Closes each end of a linear axis's carriage against carton dust and houses its shaft wipers. Positions are from the middle, and down from the table face.
- Carriage end: 144 x 47 mm. Its M8 nut slots (49.5 mm out, in the top) and M5 slots (14 mm down, in the sides) must stay open.
- Passes a rail 60 mm wide, top 19 mm down; a belt 25 mm wide, 14 to 18 mm down; and 10 mm shafts at 27.5 out, 34 down.
- Per shaft, a felt 6 mm thick and 12 mm high, with an 8.6 mm tongue toward the shaft, is pushed inward by a spring 5 mm across and 10 mm long. A 1 mm cover, held by a 2.9 mm tapping screw 56 out, shuts them in. The screw's head stands 2.3 mm out of the cap's back, where the carriage is hollow. The felt gets oil in service.
- Two M4 screws in 5.8 mm bushes, 25.5 out and 11.5 down, hold cap and bumpers. The bushes need it 10 mm thick.
- A 2 mm key must reach lock screws 48.15 out, 20.3 down.
- 600 a year.

With this many pockets and holes, milling each cap would take long. One mould serves both ends, so I take injection moulding in PA6-GF30, which stands oil and knocks.

The outline repeats the carriage's, slots included, so nuts still slide in from the end. Rail and cap are 1 mm apart, shaft and cap 0.6 mm. The front is 2.5 mm thick and everything behind it is cored out 7.5 mm deep, leaving thin walls with 0.75° of draft.

Each felt and spring lies in its own housing with 1.5 mm walls, open to the back. The felt's tongue comes through a window in the inner wall. The window's faces slope by 3.5°, so the two mould halves shut against each other there and no slide is needed. The housing ends 1.1 mm below the back, which leaves room for the cover.

A 3 mm hole in the front lets the key through, and a 2 mm hole lets oil reach the felt.

The model, in CadQuery:

```python
"""End cap. Cored from behind, with a housing for each wiper and its spring. The felts are oiled and the lock screws turned through its front."""

import math
import cadquery as cq

DRAFT = 0.75  # degrees, on mouldings
SLOT_TABLE = (8.1, 3, 13.6, 7, 12.5, 1)  # M8 square nut, DIN 557
SLOT_SKIRT = (5.2, 2.5, 8.4, 4.5, 8, 0)  # M5 square nut, DIN 557
RAIL = 60
SHAFT_Y = 27.5
SHAFT_RISE = 15
BLOCK = 82
AXIS_Z = BLOCK / 2
PLAY = 0.2  # of pieces that lie in a pocket
TABLE_Z = 90
CARRIAGE_W = 144
CARRIAGE_H = 47
CARRIAGE_CHAMFER, CARRIAGE_R = 2, 3
TABLE_SLOTS, SKIRT_SLOT_DROP = 99, 14
DECK = 18
SHAFT_DROP = TABLE_Z - AXIS_Z - SHAFT_RISE
ROLLER_REACH = 20.65
STUD_Y = SHAFT_Y + ROLLER_REACH
LOCK_DROP = 20.3
CAP_T, CAP_WALL, CAP_RIB = 10, 2.5, 1.5
CAP_CORE_R, CAP_FLOOR_R, CAP_SHUT_OFF = 1, 0.7, 3.5  # corners of its pockets, and degrees of the wipers' windows
CAP_GAP, CAP_SHAFT_R = 1, 5.6
CAP_BELT_W, CAP_BELT_DROP = 28, 12
KEY_HOLE, OIL_HOLE, OIL_Y = 3, 2, 38.5  # for the lock screw's key, and for oiling the felt
WIPER_TONGUE = 8.6
WIPER_H = 12
WIPER_SHOULDER = 34.3
WIPER_BACK = 42
SPRING_D = 5
SPRING_L = 10
COVER_SEAT = 1.1
COVER_SCREW_Y = 56
COVER_PILOT = 2.4
COVER_BOSS = 6
BUMPER_Y, BUMPER_DROP = 25.5, 11.5
BUSH_D = 5.8


def mirrored(half):
    """A closed outline from its half on +x."""
    return [*[(-x, y) for x, y in half], *reversed(half)]


def oblong(x0, x1, y0, y1):
    """The corners of a rectangle."""
    return [(x0, y0), (x1, y0), (x1, y1), (x0, y1)]


def drafted(points, height, angle=DRAFT, radius=0, tip=0):
    """A prism on the outline that narrows upward by the angle; radius rounds its corners, tip its upper edges."""
    shape = cq.Sketch().polygon([*points, points[0]])
    if radius:
        shape = shape.vertices().fillet(radius).reset()
    prism = cq.Workplane("XY").placeSketch(shape).extrude(height, taper=angle)
    return prism.faces(">Z").edges().fillet(tip) if tip else prism


def widened(points, height):
    """A prism on a convex outline that widens upward by the draft."""
    return (
        cq.Workplane("XY")
        .polyline(points)
        .close()
        .offset2D(height * math.tan(math.radians(DRAFT)), "intersection")
        .extrude(height, taper=DRAFT)
        .mirror("XY")
        .translate((0, 0, height))
    )


def cones(bottom, top, height, at):
    """A cone on its base and its mirror image on -x."""
    return cq.Workplane(obj=cq.Solid.makeCone(bottom, top, height, cq.Vector(*at))).mirror("YZ", union=True)


def nut_slot(opening, lip, inside, height, depth, mouth):
    """A nut slot that opens toward +y at the origin."""
    slot = widened(oblong(-opening / 2, opening / 2, -depth, 1), CAP_T)
    slot = slot.union(widened(oblong(-inside / 2, inside / 2, -lip - height, -lip), CAP_T))
    if mouth:
        slot = slot.union(widened(mirrored([(opening / 2 + mouth + 1, 1), (opening / 2, -mouth)]), CAP_T))
    return slot


def end_cap_envelope():
    """The cap's outside; its back lies on z = 0. The table lies on y = 0."""
    notch, half = RAIL / 2 + CAP_GAP, CARRIAGE_W / 2
    table_slot = nut_slot(*SLOT_TABLE).translate((TABLE_SLOTS / 2, 0, 0))
    skirt_slot = nut_slot(*SLOT_SKIRT).rotate((0, 0, 0), (0, 0, 1), -90).translate((half, -SKIRT_SLOT_DROP, 0))
    return (
        cq.Workplane("XY")
        .moveTo(CARRIAGE_CHAMFER - half, 0)
        .lineTo(-half, -CARRIAGE_CHAMFER)
        .lineTo(-half, CARRIAGE_R - CARRIAGE_H)
        .tangentArcPoint((CARRIAGE_R - half, -CARRIAGE_H), relative=False)
        .lineTo(half - CARRIAGE_R, -CARRIAGE_H)
        .tangentArcPoint((half, CARRIAGE_R - CARRIAGE_H), relative=False)
        .lineTo(half, -CARRIAGE_CHAMFER)
        .lineTo(half - CARRIAGE_CHAMFER, 0)
        .close()
        .extrude(CAP_T, taper=DRAFT)
        .cut(table_slot.mirror("YZ", union=True))
        .cut(skirt_slot.mirror("YZ", union=True))
        .cut(widened(oblong(-CAP_BELT_W / 2, CAP_BELT_W / 2, -DECK - 1, -CAP_BELT_DROP), CAP_T))
        .cut(widened(oblong(-notch, notch, -CARRIAGE_H - 1, -DECK), CAP_T))
        .cut(cones(CAP_SHAFT_R, CAP_SHAFT_R + CAP_T * math.tan(math.radians(DRAFT)), CAP_T, (SHAFT_Y, -SHAFT_DROP, 0)))
    )


def wiper_windows():
    """Through the cap's inner walls, for the felts' tongues."""
    depth = CAP_T - CAP_WALL
    spread, inner, outer = WIPER_TONGUE / 2 + depth * math.tan(math.radians(CAP_SHUT_OFF)) + PLAY / 2, SHAFT_Y + 1, WIPER_SHOULDER
    window = drafted(oblong(inner, outer, -spread - SHAFT_DROP, spread - SHAFT_DROP), depth, CAP_SHUT_OFF)
    return window.mirror("YZ", union=True)


w, depth = CAP_WALL, CAP_T - CAP_WALL
notch, edge = RAIL / 2 + CAP_GAP + w, CARRIAGE_W / 2 - w
boss = BUSH_D / 2 + CAP_RIB + PLAY
slot_in, slot_out, slot_floor = (TABLE_SLOTS - SLOT_TABLE[2]) / 2 - w, (TABLE_SLOTS + SLOT_TABLE[2]) / 2 + w, -SLOT_TABLE[4] - w
side_in, side_top, side_floor = edge - SLOT_SKIRT[4], SLOT_SKIRT[2] / 2 + w - SKIRT_SLOT_DROP, -SLOT_SKIRT[2] / 2 - w - SKIRT_SLOT_DROP
bridge = mirrored([(BUMPER_Y - boss, -w), (BUMPER_Y - boss, w - DECK), (CAP_BELT_W / 2 + w, w - DECK), (CAP_BELT_W / 2 + w, w - CAP_BELT_DROP)])
over_boss = oblong(BUMPER_Y - boss + CAP_RIB, BUMPER_Y + boss - CAP_RIB, boss - BUMPER_DROP, -w)
wing = [(BUMPER_Y + boss, -w), (BUMPER_Y + boss, w - DECK), (notch, w - DECK), (notch, w - CARRIAGE_H),
        (edge, w - CARRIAGE_H), (edge, side_floor), (side_in, side_floor), (side_in, side_top), (edge, side_top), (edge, -w),
        (slot_out, -w), (slot_out, slot_floor + 1.6 * w), (slot_out - 1.6 * w, slot_floor), (slot_in + 1.6 * w, slot_floor),
        (slot_in, slot_floor + 1.6 * w), (slot_in, -w)]
body, coil, seat = WIPER_H / 2 + PLAY, SPRING_D / 2 + PLAY, WIPER_BACK + SPRING_L
way = [(notch, WIPER_BACK + 1, body), (WIPER_BACK - 1, seat, coil)]
housing = [(notch - 1, WIPER_BACK + 1 + CAP_RIB, body + CAP_RIB), (WIPER_BACK - 1, seat + CAP_RIB, coil + CAP_RIB)]

cap = end_cap_envelope().cut(drafted(bridge, depth, radius=CAP_CORE_R, tip=CAP_FLOOR_R))
for pocket in (over_boss, wing):
    cap = cap.cut(drafted(pocket, depth, radius=CAP_CORE_R, tip=CAP_FLOOR_R).mirror("YZ", union=True))

for start, end, half in housing:
    wall = widened(oblong(start, end, -half - SHAFT_DROP, half - SHAFT_DROP), depth - COVER_SEAT)
    cap = cap.union(wall.translate((0, 0, COVER_SEAT)).mirror("YZ", union=True))
screw = (COVER_SCREW_Y, -SHAFT_DROP, COVER_SEAT)
cap = cap.union(cones(COVER_BOSS / 2, COVER_BOSS / 2 + 0.1, depth - COVER_SEAT, screw))
cap = cap.cut(cones(COVER_PILOT / 2 + 0.05, COVER_PILOT / 2, depth - COVER_SEAT, screw))
for start, end, half in way:
    room = drafted(oblong(start, end, -half - SHAFT_DROP, half - SHAFT_DROP), depth)
    cap = cap.cut(room.mirror("YZ", union=True))

for at, hole in (((STUD_Y, -LOCK_DROP, depth), KEY_HOLE), ((OIL_Y, -SHAFT_DROP, depth), OIL_HOLE)):
    cap = cap.cut(cones(hole / 2 + 0.05, hole / 2, w, at))
cap = cap.cut(cones(BUSH_D / 2 + 0.2, BUSH_D / 2 + 0.1, CAP_T, (BUMPER_Y, -BUMPER_DROP, 0)))
cap = cap.cut(wiper_windows())

result = cap
```
